This gear wheel passes torque to a pinion in a micro servo; 30,000 are needed a year. It is driven by a 9-tooth pinion of module 0.3, shift +0.45, on an axis 6.0 mm away, and takes up to 0.18 N m at stall. It has to sit firmly on the stub of its own pinion: 11 teeth of module 0.3, shift +0.45, turned down to 3.6 mm across and 1.4 mm long, below a shoulder of full teeth. With the stub's lower end as datum, another gear's crown turns at -0.15 mm and a wheel's underside at 1.55 mm. A 4.1 mm shaft stands 7.05 mm from the axis. Everything runs in grease.

With 6.0 mm between centres and module 0.3, the wheel has 31 teeth, shifted by -0.45 to suit its pinion. That makes it 9.63 mm across and leaves about 0.2 mm to the neighbouring shaft.

I use the stub's full 1.4 mm as thickness, with 0.15 mm clear above and below. A plain round press fit on so short a seat would have to hold 0.18 N m by friction alone, so the hole is broached to the stub's tooth form. The teeth carry the torque, and 0.02 mm of interference only removes play.

The blank is turned from 16MnCr5, broached and hobbed. Wheels are case-hardened in a stack on a mandrel, which leaves the hole soft enough to press without cracking while the outer teeth become hard.

The model, in CadQuery:

```python
"""Third wheel."""

import math
import cadquery as cq

THINNING = 0.04
CUT_THINNING = 0.06
SHIFT = 0.45


class Gear:
    def __init__(self, module, teeth, shift, tip, thinning=THINNING, angle=20):
        self.module = module
        self.teeth = teeth
        self.shift = shift
        self.tip = tip
        self.thinning = thinning
        self.angle = angle


def stage(module, pinion, wheel, shift, wheel_thinning):
    pair = ((pinion, shift, THINNING), (wheel, -shift, wheel_thinning))
    return [Gear(module, z, x, round(module * (z + 2 + 2 * x), 2), thinning) for z, x, thinning in pair]


def root_d(gear):
    return gear.module * (gear.teeth - 2.5 + 2 * gear.shift)


WHEEL_3 = stage(0.3, 9, 31, SHIFT, CUT_THINNING)[1]
PINION_3 = stage(0.3, 11, 36, SHIFT, CUT_THINNING)[0]
WHEEL_3_T = 1.4
STUB_D = 3.6
STUB_PRESS = 0.02


def polar(radius, degrees):
    return (radius * math.cos(math.radians(degrees)), radius * math.sin(math.radians(degrees)))


def flank(gear):
    """Radius and half angle of a tooth at its root, and at the foot, middle and tip of its involute."""
    pitch, angle = gear.module * gear.teeth / 2, math.radians(gear.angle)
    base, root = pitch * math.cos(angle), root_d(gear) / 2
    half = (math.pi / 2 + 2 * gear.shift * math.tan(angle) - gear.thinning) / gear.teeth + math.tan(angle) - angle
    foot = max(base, root)
    radii = (foot, (foot + gear.tip / 2) / 2, gear.tip / 2)
    curve = [(r, math.degrees(half - math.tan(math.acos(base / r)) + math.acos(base / r))) for r in radii]
    return [(root, curve[0][1]), *curve]


def toothed(gear):
    """An involute gear's outline, with a tooth on +x."""
    root, foot, middle, tip = flank(gear)
    step = 360 / gear.teeth
    outline = cq.Workplane("XY").moveTo(*polar(root[0], -root[1]))
    for centre in (k * step for k in range(gear.teeth)):
        left, right = [
            [polar(r, centre + side * half) for r, half in (root, foot, middle, tip)] for side in (-1, 1)
        ]
        outline = (
            outline.lineTo(*left[1])
            .threePointArc(left[2], left[3])
            .threePointArc(polar(tip[0], centre), right[3])
            .threePointArc(right[2], right[1])
            .lineTo(*right[0])
            .threePointArc(polar(root[0], centre + step / 2), polar(root[0], centre + step - root[1]))
        )
    return outline.close()


def star(count, side_points):
    """A broach's corners: the (radius, half angle) points of one flank, mirrored and repeated round the axis."""
    return [polar(r, k * 360 / count + side * half) for k in range(count) for side in (-1, 1) for r, half in side_points[::-side]]


def key_corners():
    """The toothed hole of the third wheel, which grips the stub teeth of its pinion."""
    stub = Gear(
        PINION_3.module,
        PINION_3.teeth,
        PINION_3.shift,
        tip=STUB_D - STUB_PRESS,
        thinning=THINNING + STUB_PRESS / PINION_3.module,
    )
    return star(stub.teeth, flank(stub))


key = cq.Workplane("XY").polyline(key_corners()).close().extrude(WHEEL_3_T)

result = toothed(WHEEL_3).extrude(WHEEL_3_T).cut(key)
```
